- Purpose: cutting into corners and scoring lines, with a straight edge of at least 30 mm that ends in a strong, slanted corner. It is one of the small blades of a folding knife.
- Reference: the pivot axis, blade open, x toward the tip and y toward the back.
- Neighbours when open: a 2.4 mm pivot pin; slot walls 3.0 mm apart; a spring with its underside at y = 3.6 and its end face at x = 4.5, as high as y = 6.5. The spring presses with 180 N and may lift 0.7 mm.
- Neighbours when shut: the same underside, flat for 12 mm inward; and a taller blade from the far end, lying along the far wall.
- The handle's edge is 8.4 mm below the pivot line at 38 mm inward and 8.0 mm at 52 mm. The cutting corner stays inside; the place for the thumbnail stays outside, on the near side.
- Load: 100 N on the edge, at worst on the corner.
- Sweat and wet wood; 50,000 a year.

A corner for scoring wants steel behind it. The back therefore runs straight to 47.8 mm from the pivot, and the front slants down to the edge at 52.7 mm. That leaves a corner of nearly 60°, much stouter than a fine point. The edge is straight and 37 mm long.

The blade is blanked from stainless 420, hardened to 55 HRC and ground. Its tang keeps 2.96 mm to fill the slot, while the blade is ground away on the side of its taller neighbour to 1.5 mm at the root. A bend of 0.3° leans it toward its own wall. With 100 N on the corner, the section where the flanks begin sees about 440 MPa.

The kick, 10.9 mm from the pivot, lands on the flat of the spring when the blade shuts. The corner then lies almost 4 mm inside the handle, and the nail nick, 40 mm out, still shows 1.6 mm outside it.

The part in CadQuery (millimetres):

```python
"""Coping blade."""

from math import radians, sqrt, tan
import cadquery as cq

SLOT = 3
PLAY = 0.04  # beside tangs and springs: the pivots are riveted over a shim
TANG_T = SLOT - PLAY
PIVOT_HOLE = 2.5
SPINE, SHOULDER = 6.5, 4.5
TANG_FLAT, TANG_R, TANG_CORNER, HOLLOW = 3.6, 4.25, 0.5, (4, -3)  # flats hold open and shut, the round end lifts the spring
RELIEF = 0.3  # the shoulder's foot is undercut both ways: the spring bears behind the pivot and turns the blade against its stop
EDGE_ANGLE, KICK_R, CHOIL_R = 20, 1.5, 0.8
ROOT_T, HEEL_T, TIP_T = 1.5, 0.65, 0.25  # what the flat grind leaves: the back at the plunge, and the edge before it is sharpened
PLUNGE_ANGLE, PLUNGE_R, PLUNGE_STEP = 50, 0.5, 0.1  # on the side of the crink the plunge all but fades at the back
NICK_R, NICK_DEPTH, NICK_ANGLE = 40, 0.55, 22


class COPING:
    kick, choil, plunge, heel = 10.9, (14.2, 0.9), 15.4, (15.8, -1.4)
    nose = [(47.8, SPINE), (52.7, -1.5)]
    nick, nick_side = (40, 5.7), -1  # the nick is on the -z side, facing the blade's own wall
    shut, crink = 2.5, 0.3


def blade_outline(b):
    lever = sqrt(TANG_R**2 - TANG_FLAT**2)
    flat = [(-lever, TANG_FLAT), (SHOULDER + RELIEF, TANG_FLAT - RELIEF)]  # on the spring when open
    shut = cq.Plane.XY().rotated((0, 0, -b.shut))
    rest = [shut.toWorldCoords((x, -TANG_FLAT)).toTuple()
            for x in (-lever, -lever / 2, b.kick - KICK_R, b.kick + KICK_R)]  # on it when shut
    wire = (
        cq.Workplane()
        .polyline([*rest[:2], HOLLOW, *rest[2:], b.choil, b.heel, *b.nose[::-1], (SHOULDER, SPINE), *flat[::-1]])
        .threePointArc((-TANG_R, 0), rest[0])
        .close()
        .val()
    )
    outline = cq.Sketch().face(wire)
    for points, radius in (([rest[0], *flat], TANG_CORNER), ([*rest[1:], HOLLOW], KICK_R), ([b.choil], CHOIL_R)):
        for x, y, *_ in points:
            outline = outline.reset().vertices(cq.selectors.NearestToPointSelector((x, y, 0))).fillet(radius)
    return outline.reset()


def crinked(b):
    """The blade's middle plane, which lies to one side of the tang and bends further that way at the plunge."""
    bend = cq.Location((b.plunge, 0, PLUNGE_STEP + ROOT_T / 2), (0, 1, 0), b.crink)
    return cq.Plane(bend * cq.Location((-b.plunge, 0, 0)))


def flank(b, face):
    """The upper (1) or lower (-1) flat-ground side, from the back at the plunge: y toward the tip, z out of the blade."""
    corners = [(b.plunge, SPINE, ROOT_T), (*b.heel, HEEL_T), (*b.nose[-1], TIP_T)]
    back, heel, tip = (crinked(b).toWorldCoords((x, y, face * t / 2)) for x, y, t in corners)
    out = (heel - back).cross(tip - back) * face
    return cq.Plane(back, cq.Vector(1, 0, 0).cross(out), out)


def nick_plane(b):
    """The wall that the nail pulls on, from the middle of its lip: y out of the blade, z toward the cutting edge."""
    side = flank(b, b.nick_side)
    x, y = b.nick
    lip = cq.Vector(x, y, (side.origin - cq.Vector(x, y, 0)).dot(side.zDir) / side.zDir.z)
    along = cq.Vector(0, 1, 0).cross(side.zDir)
    return cq.Plane(lip, along, cq.Vector(0, -1, 0)).rotated((-NICK_ANGLE, 0, 0))


b = COPING

rise, length = 4 * tan(radians(EDGE_ANGLE)), b.nose[-1][0]

knife = (
    cq.Workplane(origin=(0, 0, -TANG_T))
    .placeSketch(blade_outline(b).circle(PIVOT_HOLE / 2, mode="s"))
    .extrude(2 * TANG_T)
)

# the tang keeps only the upper half of the extrusion; the flat grind clears the rest under the blade
knife = knife.cut(
    cq.Workplane(origin=(b.plunge + 1 - length, 0, -SLOT)).box(length, length, SLOT, centered=(False, True, False))
)

# its dressed corner leaves the plunge
wheel = (
    cq.Sketch()
    .polygon([(0, 0), (length, 0), (length, 2 * SLOT), (-2 * SLOT / tan(radians(PLUNGE_ANGLE)), 2 * SLOT), (0, 0)])
    .vertices(cq.selectors.NearestToPointSelector((0, 0, 0)))
    .fillet(PLUNGE_R)
    .reset()
)
for face in (1, -1):
    side = flank(b, face)
    knife = knife.cut(
        cq.Workplane(cq.Plane(side.origin, side.yDir, side.xDir))
        .workplane(offset=-length)
        .placeSketch(wheel)
        .extrude(2 * length)
    )

# edge bevels
middle = crinked(b)
heel, tip = middle.toWorldCoords(b.heel), middle.toWorldCoords(b.nose[-1])
start, end = heel - (tip - heel) * 0.01, heel + (tip - heel) * 1.03
knife = knife.cut(
    cq.Workplane(cq.Plane(start, middle.zDir * -1, end - start))
    .center(0, -0.02)
    .polyline([(0, 0), (-rise, 4), (-rise, -1), (rise, -1), (rise, 4)])
    .close()
    .extrude((end - start).Length)
)

# nail nick
knife = knife.cut(
    cq.Workplane(nick_plane(b)).center(0, NICK_R - NICK_DEPTH).circle(NICK_R).extrude(2)
)

result = knife
```
